The table of a 20-tonne press is a pair of upright plates, one in front of the posts and one behind. It hangs on two pins and can be set at several heights. Design one of the pair.

Datum: midway between the two pins.
- Pins of 27 mm, 310 mm to each side. They are pulled out and pushed in by hand.
- Loose press blocks stand on the top edge, anywhere within 250 mm of the middle.
- Two tube spacers, 42.4 mm across, are welded to the inner face at 246.8 mm to each side.
- A screen may be hung on two headed studs, 212 mm to each side; heads up to 19 mm, necks up to 11 mm.
- Load: 104.5 kN down at the middle of the top edge.
- Room: 125 mm above the pins, 140 mm below.
- 3,000 a year; hands touch all edges.

Bending at the middle settles the section: 52.25 kN × 310 mm = 16.2 kNm. A plate 177 mm deep and 12 mm thick sees 259 MPa, which S355 carries with a factor of 1.37. At 10 mm it would be 310 MPa. The edge is 99 mm above the pins and 78 mm below, inside the room given.

The pin holes are 28 mm, so a pin slides in by hand with 1 mm of play. Each bears 52.25 kN on 27 x 12 mm, or 161 MPa. The keyholes for the screen, 20 mm with a 12 mm slot downward, lie near mid-depth, where bending stress is low.

The top is flat past the blocks' range, then slopes down where the moment is small. One laser cut gives the outline and all holes, and the edges are broken by 0.3 mm.

CAD program (CadQuery, mm):

```python
"""Bed plate."""

from math import radians, sqrt, tan
import cadquery as cq

EDGE_BREAK = 0.3  # on cut edges that a hand meets, where the piece is not tumbled
CLEAR_W = 540
POST_W = 80
POST_X = (CLEAR_W + POST_W) / 2
FRAME_W = CLEAR_W + 2 * POST_W
HOLE_D = 28
BED_T = 12
SHOULDER_ANGLE, SHOULDER_R = 18, 45
BED_H = 177
BED_FLAT = 550
BED_PIN_UP = 78
KEYHOLE_X, KEYHOLE_Z, KEYHOLE_D, KEYHOLE_SLOT, KEYHOLE_DROP = 212, 9, 20, 12, 18


def break_edges(body):
    """Chamfers the outline and the holes of a flat piece, on both sides."""
    return body.faces("<Z or >Z").edges().chamfer(EDGE_BREAK)


def shouldered(width, height, flat, thickness):
    """Blank of the plate, with its shoulders rounded."""
    side = height - (width - flat) / 2 * tan(radians(SHOULDER_ANGLE))
    return (
        cq.Workplane("XY")
        .polyline([(-width / 2, 0), (width / 2, 0), (width / 2, side), (flat / 2, height), (-flat / 2, height), (-width / 2, side)])
        .close()
        .extrude(thickness)
        .edges("|Z and (not <Y)")
        .fillet(SHOULDER_R)
    )


plate = (
    shouldered(FRAME_W, BED_H, BED_FLAT, BED_T)
    .edges("|Z and <Y")
    .fillet(8)
    .translate((0, -BED_PIN_UP, 0))
)

post_holes = (
    cq.Workplane("XY")
    .pushPoints([(-POST_X, 0), (POST_X, 0)])
    .circle(HOLE_D / 2)
    .extrude(BED_T)
)

r, w = KEYHOLE_D / 2, KEYHOLE_SLOT / 2
neck = -sqrt(r**2 - w**2)
keyhole = (
    cq.Workplane("XY")
    .moveTo(-w, neck)
    .threePointArc((0, r), (w, neck))
    .lineTo(w, -KEYHOLE_DROP)
    .threePointArc((0, -KEYHOLE_DROP - w), (-w, -KEYHOLE_DROP))
    .close()
    .extrude(BED_T)
)

plate = (
    plate.cut(post_holes)
    .cut(keyhole.translate((-KEYHOLE_X, KEYHOLE_Z, 0)))
    .cut(keyhole.translate((KEYHOLE_X, KEYHOLE_Z, 0)))
)

result = break_edges(plate)
```
